A toothed belt moves the plate carrier in our microplate washer. Its idler pulley needs a fixed axle that can be shifted to tension the belt and then locked.

Heights are from the top of the chassis plate. The plate is 4 mm thick and has a slot 4.4 mm wide and 8.4 mm long, running along the belt. An M4 lock nut, 5 mm high, goes on from below; whoever tightens it must be able to hold the axle from the side, under the pulley.

The pulley is 8.6 mm wide, has ball bearings with a 5 mm bore, and flanges 18 mm across. The belt's middle runs at 12 mm. The pulley must come off upwards for a belt change.

At stall the motor pulls the belt with 55 N. Both runs at the idler can carry that, so the axle sees 110 N sideways. The place is dry, at 15 to 35 C. Make 500 a year.

The axle carries 110 N and must not turn while its nut is tightened. I turn it from 8 mm hexagon bar in 303 stainless steel. The lowest 7.2 mm keep the bar's hexagon, so a spanner fits under the pulley and no flats need milling.

Above it, a 6.2 mm collar 0.5 mm high touches only the bearing's inner ring and sets the belt's middle at 12 mm. The journal is 4.96 mm, a sliding fit in the bore. A groove 4 mm in diameter takes a snap-on clip, which leaves the pulley about 0.2 mm of end play and comes off for a belt change.

At the journal's root the stress is 110 x 4.3 / 12 = 39 MPa. The pull also tries to tip the hexagon on the plate: 110 x 12 / 3.3 = 400 N of clamping holds it down. The slot runs along the pull, so only friction keeps the axle from sliding: at 0.15, counting the hexagon's face alone, that takes 110 / 0.15 = 733 N. This larger force decides, and puts 107 MPa in the thread's 2.95 mm relief. It needs about 0.2 x 4 x 733 = 590 Nmm, or 0.6 Nm, on the nut, on top of the lock nut's own drag. The M4 thread is 10 mm long, for plate and nut with 1 mm over.

CAD program (CadQuery, mm):

```python
"""Idler axle."""

import math

import cadquery as cq

COARSE = {2: 0.4, 2.5: 0.45, 3: 0.5, 4: 0.7, 5: 0.8}
DECK = 76
CHASSIS_T = 4
BED = DECK + CHASSIS_T
BELT_Z = 92

RELIEF = 1.6


def threaded_end(d, length):
    """The outline of a thread below z = 0, from the axis: chamfer, major diameter, relief."""
    root = d / 2 - 0.75 * COARSE[d]
    return [(0, -length), (root, -length), (d / 2, d / 2 - root - length), (d / 2, -RELIEF), (root, -RELIEF), (root, 0)]


IDLER_W, AXLE_FLATS = 8.6, 8
IDLER_Z = BELT_Z - IDLER_W / 2 - BED
CLIP_Z, AXLE_R, AXLE_THREAD = IDLER_Z + IDLER_W + 0.2, 2.48, 10
AXLE_OUTLINE = [*threaded_end(4, AXLE_THREAD), (4.7, 0), (4.7, IDLER_Z - 0.5), (3.1, IDLER_Z - 0.5), (3.1, IDLER_Z), (AXLE_R, IDLER_Z), (AXLE_R, CLIP_Z),
                (2, CLIP_Z), (2, CLIP_Z + 0.75), (AXLE_R, CLIP_Z + 0.75), (AXLE_R, CLIP_Z + 2), (AXLE_R - 0.3, CLIP_Z + 2.3), (0, CLIP_Z + 2.3)]

hexagon = cq.Workplane("XY").polygon(6, AXLE_FLATS / math.cos(math.pi / 6)).extrude(25, both=True)

axle = (
    cq.Workplane("XZ")
    .polyline(AXLE_OUTLINE)
    .close()
    .revolve(360, (0, 0), (0, 1))
    .intersect(hexagon)
)

result = axle
```
